- Roof of a pool-cleaning robot; it carries the motor unit and the pump's outlet. Datum: robot's middle, on the floor; x across, y along, z up.
- Side plates meet its ends at x ±120 and lap them by 2 mm. Under their lips: flat top at z 292.9 out to |y| 84, slope to |y| 156 at z 188, then |y| 157 at z 128; these two corners are rounded by 39 and 37 mm.
- Plate screws, 3.5 mm, enter each end along x at |y| 45, z 285.5 and |y| 137.8, z 202.
- It stands on two end walls at z 128. Behind its foot they have a 6 mm high lap, outer face at |y| 154.
- The 3.4 kg motor unit hangs from 4.2 mm screws in posts at (±65, ±27), tops at z 243.
- Outlet: 71 mm tube at the centre, 96 mm flange resting at z 282, four 3.5 mm screws on an 84 mm circle at 45°. A cover hides 161 × 130 mm around it; slots through it, at |x| 57 to 73 and within |y| 13, let air out.
- Trapped air must escape. Pool water, sun; 30,000 a year.

The roof has to join two side plates, hold 3.4 kg below it and seat the outlet. One ASA moulding does all three and stands the sun. It is an arch with a 2.8 mm wall. The flanks widen by about 1° towards the foot, so the core draws out downward.

The crown lies at z 292, 0.9 mm under the plates' lips, so the hood seats on the end walls first. At the centre a well 10 mm deep takes the outlet's flange, with a 72 mm hole for the tube and four screw bosses below.

The motor unit's posts end 49 mm under the crown. Four hollow towers reach down to them, and their screws go in from above, where the outlet's cover hides the openings. Two 4 mm holes under that cover let the air out.

Each end has four bosses, 17 mm long. Their holes run across the mould's draw, so a slide at each end forms them.

The model, in CadQuery:

```python
"""Hood."""

import math
import cadquery as cq

WALL = 2.8
DRAFT = 0.7
PILOT = {2.9: 2.3, 3.5: 2.8, 4.2: 3.3, 4.8: 3.8}
CLEAR = {2.9: 3.2, 3.5: 3.9, 4.2: 4.6, 4.8: 5.3}
BOSS = {2.9: 6.5, 3.5: 7.5, 4.2: 9, 4.8: 11}
HULL_TOP = 296
OUTLINE = [(86, HULL_TOP, 42), (160, 188, 40), (161.2, 116, 0)]
HOOD_X = 120
PROUD = 4  # the side plates' rims stand so far above the hood
HOOD_TOP, HOOD_FOOT = HULL_TOP - PROUD, 128
HOOD_SCREWS = [(s * y, z) for s in (1, -1) for y, z in ((45, 285.5), (137.8, 202))]
WELL_R, WELL_FLOOR, WELL_HOLE = 51.6, 282, 72  # sunken seat of the venturi, the outlet's flanged tube
VENTURI_SCREW_R = 42
VENTURI_SCREWS = [(VENTURI_SCREW_R * math.cos(a), VENTURI_SCREW_R * math.sin(a)) for a in map(math.radians, (45, 135, 225, 315))]
HANGERS, HANGER_Z = [(x, y) for x in (-65, 65) for y in (-27, 27)], 243  # the motor unit hangs here
BLEED_D, BLEED_X = 4, 62  # the hull's air leaves through the roof, under the outlet cover's slots
HULL_BOSS_L = 17
DOWN = (0, 0, -1)


def tan(degrees):
    return math.tan(math.radians(degrees))


def peg(at, way, d, length, draft=DRAFT):
    """A boss or cored hole, d across at its root, that narrows along its way."""
    return cq.Solid.makeCone(d / 2, d / 2 - length * tan(draft), length, cq.Vector(*at), cq.Vector(*way))


def pilot(at, way, d, deep):
    """The cored hole for a thread-forming screw of diameter d."""
    return peg(at, way, PILOT[d] + deep * tan(0.6), deep, 0.6)


def inset(corners, by):
    """Anticlockwise corners of a convex outline moved inward."""
    out = []
    for k, (u, v, r) in enumerate(corners):
        before, after = corners[k - 1], corners[(k + 1) % len(corners)]
        a = cq.Vector(u - before[0], v - before[1]).normalized()
        b = cq.Vector(after[0] - u, after[1] - v).normalized()
        p = cq.Vector(u, v) + (b - a) * (by / a.cross(b).z)
        out.append((p.x, p.y, r and r - by))
    return out


def contour(workplane, corners):
    """The closed line through corners (u, v, radius) on a workplane."""
    spots, bends = [cq.Vector(u, v) for u, v, _ in corners], []
    for k, (p, corner) in enumerate(zip(spots, corners)):
        a, b = (spots[k - 1] - p).normalized(), (spots[(k + 1) % len(spots)] - p).normalized()
        half, r = a.getAngle(b) / 2, corner[2]
        bend = (p + a * (r / math.tan(half)), p + (a + b).normalized() * (r / math.sin(half) - r), p + b * (r / math.tan(half)))
        bends.append([(q.x, q.y) for q in bend])
    line = workplane.moveTo(*bends[-1][2])
    for (start, middle, end), corner in zip(bends, corners):
        line = line.lineTo(*start)
        if corner[2]:
            line = line.threePointArc(middle, end)
    return line.close()


def corner_r(wall, inward):
    """The radius of a shell's corner, so far in from its outer face."""
    return 1.5 * wall - inward


def side_plane(x):
    """Sketches of the side view: u is y, v is z."""
    return cq.Workplane("YZ", origin=(x, 0, 0))


def hull_prism(by, x0, x1):
    """The upper hull between two stations, its side outline moved inward."""
    outline = [*OUTLINE[::-1], *((-y, z, r) for y, z, r in OUTLINE)]
    return contour(side_plane(x0), inset(outline, by)).extrude(x1 - x0)


def hood_well(wall):
    """The sunken seat of the venturi, or with a wall all that lies so far outside it."""
    r, roof, floor, top = WELL_R + wall, HOOD_TOP - wall, WELL_FLOOR - wall, HOOD_TOP - wall + 1
    brim = WELL_R + 6
    corners = [
        (0, floor, 0),
        (r - (roof - floor) * tan(5), floor, corner_r(WALL, WALL - wall)),
        (r, roof, corner_r(WALL, wall)),
        (brim, roof, 0),
        (brim, top, 0),
        (0, top, 0),
    ]
    return contour(cq.Workplane("XZ"), corners).revolve(360, (0, 0), (0, 1))


hood = (
    hull_prism(PROUD, -HOOD_X, HOOD_X)
    .cut(hull_prism(PROUD + WALL, -HOOD_X, HOOD_X))
    .cut(cq.Workplane("XY").box(300, 400, HOOD_FOOT, centered=(True, True, False)))
)

# Bosses for the side plates' screws
r, long = BOSS[3.5] / 2, HULL_BOSS_L
for y, z in HOOD_SCREWS:
    corners = [(y + r, z - r, r - 0.2), (y + r + 0.6, z + 20, 0), (y - r - 0.6, z + 20, 0), (y - r, z - r, r - 0.2)]
    end = cq.Plane(origin=(HOOD_X - long, 0, z), xDir=(0, 1, 0), normal=(1, 0, tan(1)))
    boss = (
        contour(side_plane(HOOD_X - long - 2), corners)
        .extrude(long + 2)
        .intersect(hull_prism(PROUD + WALL / 2, 0, HOOD_X))
        .intersect(cq.Workplane(end).rect(400, 400).extrude(40))
    )
    hood = hood.union(boss).union(boss.mirror("YZ"))

# Their pilot holes; over those in the slopes, the bosses are cored out
for side in (1, -1):
    for y, z in HOOD_SCREWS:
        hood = hood.cut(pilot((side * HOOD_X, y, z), (-side, 0, 0), 3.5, 14.5))
    for y, z in HOOD_SCREWS[1::2]:
        hood = hood.cut(peg((side * HOOD_X, y - math.copysign(1, y), z + 5.4), (-side, 0, 0), 3.2, 14.5))

# Sunken seat of the venturi, with its screw bosses
hood = hood.union(hood_well(WALL))
for x, y in VENTURI_SCREWS:
    hood = hood.union(cq.Workplane(obj=peg((x, y, WELL_FLOOR - 1), DOWN, BOSS[3.5], 14)))
for x, y in HANGERS:
    hood = hood.union(cq.Workplane(obj=peg((x, y, HOOD_TOP - 1), DOWN, 17.5, HOOD_TOP - 1 - HANGER_Z, 1.5)))
hood = (
    hood.edges("%CIRCLE")
    .filter(lambda e: abs(e.Center().z - (HOOD_TOP - WALL)) < 0.01 and e.radius() < 10)
    .fillet(WALL / 2)
)
hood = hood.cut(hood_well(0))
for x, y in HANGERS:
    hood = hood.cut(peg((x, y, HOOD_TOP), DOWN, 12.5, HOOD_TOP - HANGER_Z - WALL, 1.5))

hood = hood.cut(cq.Workplane("XY", origin=(0, 0, WELL_FLOOR)).circle(WELL_HOLE / 2).extrude(-WALL))
hood = hood.cut(peg((0, 0, WELL_FLOOR), DOWN, WELL_HOLE + 1.6, 1, 45))
for x, y in VENTURI_SCREWS:
    hood = hood.cut(pilot((x, y, WELL_FLOOR), DOWN, 3.5, 12.5))
hood = hood.cut(cq.Workplane("XY", origin=(0, 0, HANGER_Z)).pushPoints(HANGERS).circle(CLEAR[4.2] / 2).extrude(WALL))
hood = hood.cut(
    cq.Workplane("XY", origin=(0, 0, HOOD_TOP)).pushPoints([(BLEED_X, 0), (-BLEED_X, 0)]).circle(BLEED_D / 2).extrude(-WALL)
)

result = hood
```
